This plate closes the motor space of a robot joint and holds the rotor's rear bearing, 25 × 37 × 7 mm. The reducer already fixes the rotor lengthwise.

Datum: the motor's axis and the housing's ledge, with 0° toward the cable way.

- **Housing:** bore 98 mm below the ledge, 118 mm above. M3 threads at radius 54.5, at ±80° and ±150°.
- **Winding:** ends 3 mm below the ledge. Its leads rise at radius 46, -112°, through an 8 mm cable bush.
- **Circuit board posts:** M3 studs at radius 46, at 180° and ±55°.
- **Brake solenoid:** at 115°, its 3 mm pin at radius 30 dips 0.5 mm below your top face. Two M2.5 screws stand 6 mm further out and 8 mm to either side.
- **Wires:** pass beyond 54 mm on the 0° side.
- **Brake disc:** turns 8.5 mm above the ledge.

The pin takes 113 N sideways. 200 a year.

Concentricity between the housing and the bearing matters most, so the plate is turned from 6061-T6, with both fits cut in one setting if possible. A pilot of 97.96 mm drops 1.5 mm into the housing's bore and stays 1.5 mm off the winding.

Above the ledge the plate is 7 mm thick, like the bearing, and ends 1.5 mm under the brake disc. The bearing seat is 36.99 mm for a light press. A lip under the outer ring leaves 0.3 mm free, because the reducer fixes the rotor and a second stop would strain both bearings.

The rim is 117 mm across and is cut flat at 52 mm on the 0° side, where the wires pass.

The rest is drilled: four clearance holes for the housing's threads, three holes to tap M3 for the posts, two for the solenoid, 3.4 mm for the pin's tip and 8 mm for the cable bush.

CAD program (CadQuery, mm):

```python
"""Large bearing carrier. z = 0 is the joint's seam, 95.5 below the housing's ledge; z points up from the ledge and x toward 0°."""

import math
import cadquery as cq

CLEAR = {3: 3.4}
LEAD = 0.5  # lead-in chamfer
SLIP = 0.02  # a side, off the spigots, save those in the joints' sockets


def polar(radius, degrees):
    return radius * math.cos(math.radians(degrees)), radius * math.sin(math.radians(degrees))


def chamfered(profile):
    """The corners (r, z) of a turned section; a third number chamfers that corner."""
    points = []
    for k, corner in enumerate(profile):
        if len(corner) == 2:
            points.append(corner)
            continue
        for other in (profile[k - 1], profile[(k + 1) % len(profile)]):
            share = corner[2] / math.dist(corner[:2], other[:2])
            points.append((corner[0] + (other[0] - corner[0]) * share, corner[1] + (other[1] - corner[1]) * share))
    return points


PILOT = 2  # the reducer's output enters its flange so far
CARRIER_ANGLES, POST_ANGLES = (80, 150, -150, -80), (55, 180, -55)
BRAKE_ANGLE, LEADS_ANGLE, LEADS_HOLE = 115, -112, 8
BRAKE_PIN = 3
SOLENOID_SCREWS = [(6, -8), (6, 8)]

radius = 74.5  # barrel
gear_body = (115, 32.5)  # diameter, depth behind the seat
gear_output = (97, 25)  # diameter, height before the seat
gear_input = (54, 7)  # diameter, length behind the body
motor = (100, 23, 6)  # stator diameter, stack, end winding
bearing = (25, 37, 7)  # bore, outside, width
posts = 46  # radius at which board and lid are screwed
brake = 30  # radius at which the pin stands

gear_end = gear_output[1] - PILOT + gear_body[1]
hub = gear_end + gear_input[1]
stack_end = hub + 1 + motor[1]
carrier = stack_end + motor[2] + 3
carrier_top = carrier + bearing[2]
carrier_pilot = motor[0] / 2 - 1
carrier_screws = [polar(motor[0] / 2 + 4.5, a) for a in CARRIER_ANGLES]
carrier_radius = motor[0] / 2 + 8.5
carrier_flat = motor[0] / 2 + 2
post_points = [polar(posts, a) for a in POST_ANGLES]
leads = motor[0] / 2 - 4

seat, low = bearing[1] / 2 - 0.005, carrier - 1.5
carrier_profile = [
    (seat - 1.2, low), (carrier_pilot - SLIP, low, LEAD), (carrier_pilot - SLIP, carrier), (carrier_radius, carrier, 0.3),
    (carrier_radius, carrier_top, 0.3), (seat, carrier_top, LEAD), (seat, carrier - 0.3), (seat - 1.2, carrier - 0.3),
]  # the reducer locates the rotor

brake_place = cq.Location((0, 0, 0), (0, 0, 1), BRAKE_ANGLE) * cq.Location((brake, 0, 0))
solenoid_points = [(brake_place * cq.Location((x, y, 0))).toTuple()[0][:2] for x, y in SOLENOID_SCREWS]

plate = cq.Workplane("XZ").polyline(chamfered(carrier_profile)).close().revolve(360, (0, 0, 0), (0, 1, 0))

plate = (
    plate.copyWorkplane(cq.Workplane("XY", origin=(0, 0, carrier_top)))
    .moveTo(carrier_flat + 10, 0).rect(20, 2 * radius).cutBlind(-10)  # lets the wires by
    .pushPoints(carrier_screws).circle(CLEAR[3] / 2).cutBlind(-10)
    .pushPoints(post_points).circle(3 / 2).cutBlind(-10)
    .pushPoints(solenoid_points).circle(2.5 / 2).cutBlind(-10)
    .pushPoints([polar(brake, BRAKE_ANGLE)]).circle(CLEAR[BRAKE_PIN] / 2).cutBlind(-10)
    .pushPoints([polar(leads, LEADS_ANGLE)]).circle(LEADS_HOLE / 2).cutBlind(-10)
)

result = plate
```
